A slide-in power supply is earthed through its lid to the bare metal roof of its bay. A springy contact has to bridge the gap at two places.

Datum: middle of an opening in the lid, at the lid's underside; y points to the rear, z up (mm).

- The lid is 0.8 thick; the opening is 7.6 wide and 14 long in y.
- The contact is fixed under the lid by a 2 mm peg at y 9, which is staked over it.
- The module rests on the bay's floor, and the roof then lies 0.5 to 1.5 above the lid, normally 1.
- The module slides in rear end first, so the roof's edge arrives from +y. The contact must not snag or take a set.
- A few newtons of contact force are enough.
- Dry indoor air, 45 °C.
- Two per module, 400,000 a year.

A cantilever tongue would leave a free end to catch on something. This is an arch instead: one foot is staked under the lid, and the other comes up through the opening and slides on the lid's top. The staked side faces the arriving roof edge and makes a ramp of about 26°.

The strip is stainless spring steel 301, 0.1 thick and 6.2 wide, which leaves 0.7 at each side of the opening. A progressive die makes it complete.

The crown stands 1.85 above the lid, so it still presses by 0.35 at the widest gap. As a beam about 15 long, clamped at one end, it gives roughly 3 N at the normal gap. At the narrowest gap the bending strain is about 0.6%, near the limit for this strip, so the set is to be tested. The crown's radius of 8 gives the roof a smooth face to slide on.

CAD program (OpenSCAD, mm):

```openscad
// Grounding finger. About the middle of its window, with z = 0 at the cover's underside.
// It is staked under the cover, and its free foot slides on top.

$fn = 96;
BEND_STEPS = 24;  // facets per bend
T = 0.8;  // sheet
FINGER_Y = 41.3;
FINGER_WINDOW = [7.6, 14];
FINGER_W = 6.2;
FINGER_T = 0.1;
FINGER_RISE = 3.2;
FINGER_CROWN = 8;
STAKE_Y = 50.3;
STAKE_D = 2;

function unit(v) = v / norm(v);
function right(v) = [v.y, -v.x];
function reverse(list) = [for (i = [len(list) - 1 : -1 : 0]) list[i]];

// Right-hand side of a sheet whose middle runs along the path
function sheet_side(path, t, radii) =
    let (
        last = len(path) - 1,
        ways = [for (i = [0 : last - 1]) unit(path[i + 1] - path[i])]
    )
    [
        path[0] + right(ways[0]) * t / 2,
        for (i = [1 : last - 1])
            let (
                a = ways[i - 1],
                b = ways[i],
                turn = atan2(cross(a, b), a * b),
                r = radii[i - 1] + t / 2,
                setback = r * tan(abs(turn) / 2),
                centre = path[i] - a * setback - right(a) * sign(turn) * r
            )
            for (step = [0 : BEND_STEPS])
                let (heading = atan2(a.y, a.x) + turn * step / BEND_STEPS)
                centre + (sign(turn) * r + t / 2) * [sin(heading), -cos(heading)],
        path[last] + right(ways[last - 1]) * t / 2
    ];

// Section of a bent sheet whose middle runs through the points; the inside radius may differ from bend to bend.
module bent(points, t, radii) {
    // out along one side of the sheet, and back along the other
    polygon(concat(
        sheet_side(points, t, radii),
        sheet_side(reverse(points), t, reverse(radii))
    ));
}

z = -FINGER_T / 2;
edge = FINGER_WINDOW[1] / 2;
root = STAKE_Y - FINGER_Y;
points = [
    [root + 2.4, z],
    [edge - 0.3, z],
    [0, FINGER_RISE],
    [-edge - 0.3, T - z],
    [-edge - 1.5, T - z]
];

module stake_hole() {
    translate([0, root, 0])
        cylinder(r = STAKE_D / 2 + 0.05, h = 2, center = true);
}

difference() {
    rotate([90, 0, 90])
        linear_extrude(height = FINGER_W, center = true)
            bent(points, FINGER_T, [1, FINGER_CROWN, 1]);
    stake_hole();
}
```
